A removable cover for the engine bay in the curved left flank of a helicopter's body, 20 a year. The opening is 380 mm long and about 500 mm high, with ten M4 inserts in the skin, which is 3 mm ASA, about 20 mm outside its edge. From the opening's lower front corner, two 96 mm exhaust sleeves pass through 256 mm aft, at heights of 175 and 309 mm; a plastic ring with 106 mm bores is glued on round them. The sleeves reach up to 180 C, and outside air drawn in round them keeps the ring under 80 C. Four air hoods, 190, 210, 105 and 160 mm long, are screwed on at (166, 460), (176, 408), (120, 79) and (188, 45) mm, all rising 19 degrees towards the rear, and air must pass in beneath them. Each is held by two 3.5 mm tapping screws, 7 mm from its ends. It meets sun, rain and warm air from the engine, and mechanics take it off often.

The hatch lies on the outside of the skin instead of flush in the opening. It then needs no rebate, and an overlap of 40 mm all round covers the inserts. It sheds rain at the sides and below. The upper edge faces the water that runs down the flank, so a strip of soft foam tape, 10 x 1 mm, goes under it above the screws, and on round both upper corners to the upright edges.

The shape is a shallow curve in thin sheet, so I form it from 2 mm ASA, which stands sun well, and rout the outline and openings afterwards. One simple mould is enough for 20 a year. Large corner radii of 130 mm leave no tips to catch or crack.

The two exhaust openings are 112 mm, wider than the ring's bores, so the ring hides their edges from outside and the hatch stays 8 mm clear of the sleeves. ASA softens at about 95 C; the hatch lies behind the ring, farther from the sleeves and in the same draught, so it stays below the ring's 80 C while the engine runs. When the engine stops, the draught stops too, and the hot pipes inside go on heating the sleeves. So the engine must idle for some minutes before it is stopped, and the sheet's edge at the exhaust openings has yet to be measured after a stop, against the 95 C. Each hood gets a slot 14 mm high and 34 mm shorter than itself, which leaves solid sheet at both ends for its screws. The ten fixing holes are 4.6 mm for M4. The skin is ASA too and grows with the hatch in the heat, so the play of 0.3 mm all round only has to take the difference: at 290 mm from the middle and 0.095 mm per metre and kelvin, it covers about 11 K. Beyond that the thin sheet bows a little.

CAD program (FreeCAD, mm):

```python
"""Engine hatch. x runs aft from the rotor mast, y to the right, z up from the ground.
The opening's lower front corner, where its straight edges would meet, lies at x = 102, z = 858."""

import math
import FreeCAD as App
import Part
from FreeCAD import Vector

PANEL = 2
PLAY = 0.1
BODY_ROWS = [(-2015, 915, 915, 915, 0), (-1950, 792, 1080, 925, 112), (-1800, 712, 1228, 948, 202), (-1550, 660, 1386, 995, 286),
             (-1280, 638, 1500, 1045, 339), (-1000, 634, 1585, 1085, 371), (-600, 644, 1655, 1130, 390), (-100, 683, 1705, 1185, 390),
             (400, 750, 1739, 1255, 374), (680, 809, 1747, 1310, 352), (900, 870, 1742, 1360, 324), (1140, 978, 1731, 1415, 282),
             (1370, 1117, 1716, 1458, 232), (1600, 1250, 1700, 1488, 184), (1830, 1317, 1682, 1501, 152), (2100, 1342, 1660, 1500, 130),
             (2600, 1371, 1611, 1491, 100), (3100, 1399, 1561, 1480, 72), (3700, 1429, 1507, 1467, 40)]
ENGINE_HATCH = [(62, 815, 130), (522, 835, 130), (522, 1408, 130), (62, 1408, 130)]
ENGINE_HATCH_SCREWS = [(218, 72), (366, 74), (503, 93), (503, 109), (461, 134), (315, 138), (175, 136), (82, 120), (81, 101), (81, 86)]
PORT_X = 358
PORT_Z = (1167, 1033)
PORT_D = 112
LOUVRES = [(268, 1318, 190), (278, 1266, 210), (222, 937, 105), (290, 903, 160)]  # x, z, length
LOUVRE_SLANT = 19
Y = Vector(0, 1, 0)
SIDES = (-1, 1)


def sin(angle):
    return math.sin(math.radians(angle))


def cos(angle):
    return math.cos(math.radians(angle))


def oblong(x0, x1, y0, y1, radius=0):
    return [(x0, y0, radius), (x1, y0, radius), (x1, y1, radius), (x0, y1, radius)]


def fair_curve(knots, rows):
    """A natural cubic spline through rows of sizes."""
    bends = [[0] * len(rows[0]) for _ in rows]
    for _ in range(60):
        for k in range(1, len(rows) - 1):
            a, b = knots[k] - knots[k - 1], knots[k + 1] - knots[k]
            bends[k] = [(6 * ((r - q) / b - (q - p) / a) - a * u - b * v) / (2 * (a + b)) for p, q, r, u, v in zip(*rows[k - 1:k + 2], bends[k - 1], bends[k + 1])]

    def sizes(knot):
        k = min(max(sum(n <= knot for n in knots) - 1, 0), len(rows) - 2)
        h = knots[k + 1] - knots[k]
        t = (knot - knots[k]) / h
        return [p + t * (q - p) + h * h / 6 * (((1 - t) ** 3 - 1 + t) * u + (t ** 3 - t) * v) for p, q, u, v in zip(rows[k], rows[k + 1], bends[k], bends[k + 1])]
    return sizes


def ease(t):
    t = min(max(t, 0), 1)
    return t * t * (3 - 2 * t)


NOSE_X = BODY_ROWS[0][0]
body_sizes = fair_curve([math.sqrt(row[0] - NOSE_X) for row in BODY_ROWS], [row[1:] for row in BODY_ROWS])


def body_point(x, angle):
    """The left side of the body: angle 0 is the crown, 180 the keel."""
    keel, crown, widest, half = body_sizes(math.sqrt(x - NOSE_X))
    s, c, centre = sin(angle), cos(angle), (keel + crown) / 2
    full = 1 + 0.2 * ease((x - NOSE_X) / 600) * ease((2800 - x) / 1500) * (s * c) ** 2
    return Vector(x, -half * s * full, centre + (widest - centre) * s * s + (crown - keel) / 2 * c * full)


def normal(x, angle):
    along = body_point(x + 0.01, angle) - body_point(x - 0.01, angle)
    across = body_point(x, angle + 0.01) - body_point(x, angle - 0.01)
    return across.normalize().cross(along.normalize()).normalize()


def off_surface(x, angle, offset):
    """The point that lies offset outside the surface, in the same section."""
    n = normal(x, angle)
    flat = Vector(0, n.y, n.z)
    return body_point(x, angle) + flat * (offset / flat.dot(flat))


def angle_at(x, z):
    """Where a point of the side view lies on the skin."""
    low, high = 0, 180
    for _ in range(24):
        middle = (low + high) / 2
        low, high = (middle, high) if body_point(x, middle).z > z else (low, middle)
    return low


def half_body(start, end, offset, pitch=60, count=24):
    """The skin of the left half, grown by offset, with a drafted skirt beyond the centre plane."""
    stations = max(round((end - start) / pitch), 4)
    grid = []
    for k in range(stations + 1):
        row = [off_surface(start + (end - start) * k / stations, 180 * j / count, offset) for j in range(count + 1)]
        flare = (row[0] - row[-1]).normalize()
        grid.append([row[0] + Y * 30 + flare, row[0] + Y * 12 + flare * 0.1, *row, row[-1] + Y * 12 - flare * 0.1, row[-1] + Y * 30 - flare])
    surface = Part.BSplineSurface()
    surface.approximate(Points=grid, DegMin=3, DegMax=3, Continuity=2, Tolerance=0.02, ParamType="ChordLength")
    return surface.toShape()


def side_prism(corners):
    """An outline of the side view with corners (x, z, radius), drawn through the left half."""
    points = [Vector(x, 0, z) for x, z, _ in corners]
    turns = []
    for k, point in enumerate(points):
        radius = corners[k][2]
        back = (points[k - 1] - point).normalize()
        ahead = (points[(k + 1) % len(points)] - point).normalize()
        half = back.getAngle(ahead) / 2
        reach = radius / math.tan(half)
        middle = point + (back + ahead).normalize() * (radius / math.sin(half) - radius)
        turns.append((point + back * reach, middle, point + ahead * reach))
    edges = []
    for k, (start, middle, end) in enumerate(turns):
        edges.append(Part.Arc(start, middle, end).toShape())
        edges.append(Part.LineSegment(end, turns[(k + 1) % len(turns)][0]).toShape())
    return Part.Face(Part.Wire(edges)).extrude(Vector(0, -600, 0))


def extent(corners, margin=30):
    return min(c[0] for c in corners) - margin, max(c[0] for c in corners) + margin


def layer(corners, inner, outer):
    """What lies between two offsets of the skin, within an outline of the side view."""
    start, end = extent(corners)
    skins = [half_body(start, end, offset) for offset in (inner, outer)]
    pieces, _ = side_prism(corners).generalFuse(skins)
    # the two skins part the prism in three, the layer being the thin one
    return min(pieces.Solids, key=lambda piece: piece.Volume)


def slanted(x, z, length, width, radius=0, shift=0):
    return [(x + u * cos(LOUVRE_SLANT) - v * sin(LOUVRE_SLANT), z + u * sin(LOUVRE_SLANT) + v * cos(LOUVRE_SLANT), r) for u, v, r in oblong(-length / 2, length / 2, shift - width / 2, shift + width / 2, radius)]


def louvre_screws(x, z, length):
    ends = [(x + side * (length / 2 - 7) * cos(LOUVRE_SLANT), z + side * (length / 2 - 7) * sin(LOUVRE_SLANT)) for side in SIDES]
    return [(end[0], angle_at(*end)) for end in ends]


def panel_hole(x, angle, d, depth):
    """A drill square to the skin, from 1 above the panel's outer face."""
    n = normal(x, angle)
    return Part.makeCylinder(d / 2, depth + 1, body_point(x, angle) + n * (PLAY + PANEL + 1), n * -1)


ENGINE_HATCH_WINDOWS = [Part.makeCylinder(PORT_D / 2, 600, Vector(PORT_X, 0, z), Vector(0, -1, 0)) for z in PORT_Z]
ENGINE_HATCH_WINDOWS += [side_prism(slanted(x, z, length - 34, 14, 5)) for x, z, length in LOUVRES]
LOUVRE_SCREWS = [screw for size in LOUVRES for screw in louvre_screws(*size)]
ENGINE_HATCH_HOLES = [panel_hole(x, angle, 4.6, 4) for x, angle in ENGINE_HATCH_SCREWS]
ENGINE_HATCH_HOLES += [panel_hole(x, angle, 2.8, 3) for x, angle in LOUVRE_SCREWS]

part = layer(ENGINE_HATCH, PLAY, PLAY + PANEL)
for cutter in ENGINE_HATCH_WINDOWS + ENGINE_HATCH_HOLES:
    part = part.cut(cutter)

result = part
Part.show(result)
```
